Eight bars on a 35 mm shaft carry the hammer heads of a combat robot's rotor, which turns at 2,450 rpm. A blow puts 20 kN on a head at 107.5 mm from the axis, or 2,150 N m, and the shaft passes it on through two opposite keys, 10 wide and 8 high, sunk 5 mm into it; all keyways lie in two straight rows, yet neighbouring bars must stand a quarter turn apart. A steel head is welded to each end, over a slot 44.2 mm wide whose bottom is 88 mm from the axis and which is 12 mm deep, with 2 mm radii in its corners, and clamp collars 56 mm across bear on both faces. The heads strike one way only: each has its edge in front and a heel 7 mm lower behind.

The keys decide this part. Each presses with about 2,150 / (2 × 0.0186) = 58 kN on a flank 3.7 mm high. With a bar 25 mm thick that is some 625 MPa, so the bar must be hard steel. It is 42CrMo4, hardened and tempered after its heads are welded on. One key alone would double the pressure.

The outline is laser-cut from plate, then bored and broached, and the bore is ground after hardening. The bar is 44 mm wide at its ends, to enter the heads' slots, and widens to about 61 mm at the hub, which leaves 13 mm of steel beside the bore. Its end corners have a 2.5 mm radius, to clear the 2 mm radii in the slots.

The keyways lie at 45° to the bar's length. Turned over, the same bar stands a quarter turn on, so a single design serves all eight places. The heads must not turn over with it: on four of the bars they are welded on facing the other way, or they would strike heel first. At 45° they also cut less from the hub's narrow sides than keyways straight across would.

The part in build123d (millimetres):

```python
"""Rotor bar."""

from build123d import *

SHAFT_D = 35
ROTOR_BORE = SHAFT_D + 0.03  # of bars and collars
BAR_KEY_ANGLES = (45, 225)
BAR_T, BAR_REACH, BAR_END_W, BAR_HUB_W, BAR_HUB_R, BAR_CORNER = 25, 88, 44, 62, 80, 2.5
TIP_R = 102
HEAD_H = 26
HEAD_SEAT = BAR_REACH - (TIP_R - HEAD_H)  # depth of the slot that takes the bar's end
ROTOR_KEY = dict(b=10, h=8, l=35, deep=5)  # the keyway of a square-ended DIN 6885 B key that bears over the whole bar; two to a bar
HUB_L = 75
LEAD_IN = 0.5
KEY_ROOM = 0.4
KEY_CORNER = 0.5
BASE = (Align.CENTER, Align.CENTER, Align.MIN)
UP, DOWN = (0, 0, 1), (0, 0, -1)


def seat(at, along, d, depth):
    """A bored seat with its lead-in."""
    with Locations(Plane(origin=at, z_dir=along)):
        Cylinder(d / 2, depth, align=BASE, mode=Mode.SUBTRACT)
        Cone(d / 2 + LEAD_IN, d / 2, LEAD_IN, align=BASE, mode=Mode.SUBTRACT)


def outline(points, radius=0):
    with BuildSketch(mode=Mode.PRIVATE) as sketch:
        with BuildLine():
            Polyline(*points, close=True)
        make_face()
        if radius:
            fillet(sketch.vertices(), radius)
    return sketch.sketch


def window(x0, y0, x1, y1, radius):
    return outline([(x0, y0), (x1, y0), (x1, y1), (x0, y1)], radius)


def cut(sketch, z0, z1):
    extrude(Pos(0, 0, z0) * sketch, amount=z1 - z0, dir=UP, mode=Mode.SUBTRACT)


def key_top(bore, key):
    return bore / 2 + key["h"] - key["deep"] + KEY_ROOM


def hub_keyway(bore, key, angle=0):
    cut(Rot(0, 0, angle) * window(0, -key["b"] / 2, key_top(bore, key), key["b"] / 2, KEY_CORNER), -HUB_L, HUB_L)


def bar_outline():
    neck = BAR_REACH - HEAD_SEAT - 2
    half = [(neck, -BAR_END_W / 2), (BAR_REACH, -BAR_END_W / 2), (BAR_REACH, BAR_END_W / 2), (neck, BAR_END_W / 2), (0, BAR_HUB_W / 2)]
    with BuildSketch(mode=Mode.PRIVATE) as sketch:
        add(outline(half + [(-x, -y) for x, y in half]))
        fillet([v for v in sketch.vertices() if abs(v.X) < 1], BAR_HUB_R)
        fillet([v for v in sketch.vertices() if abs(v.X) > BAR_REACH - 1], BAR_CORNER)
    return sketch.sketch


with BuildPart() as bar:
    extrude(bar_outline(), amount=BAR_T / 2, both=True)
    seat((0, 0, BAR_T / 2), DOWN, ROTOR_BORE, BAR_T)
    seat((0, 0, -BAR_T / 2), UP, ROTOR_BORE, BAR_T)
    for angle in BAR_KEY_ANGLES:
        hub_keyway(SHAFT_D, ROTOR_KEY, angle)

result = bar.part
```
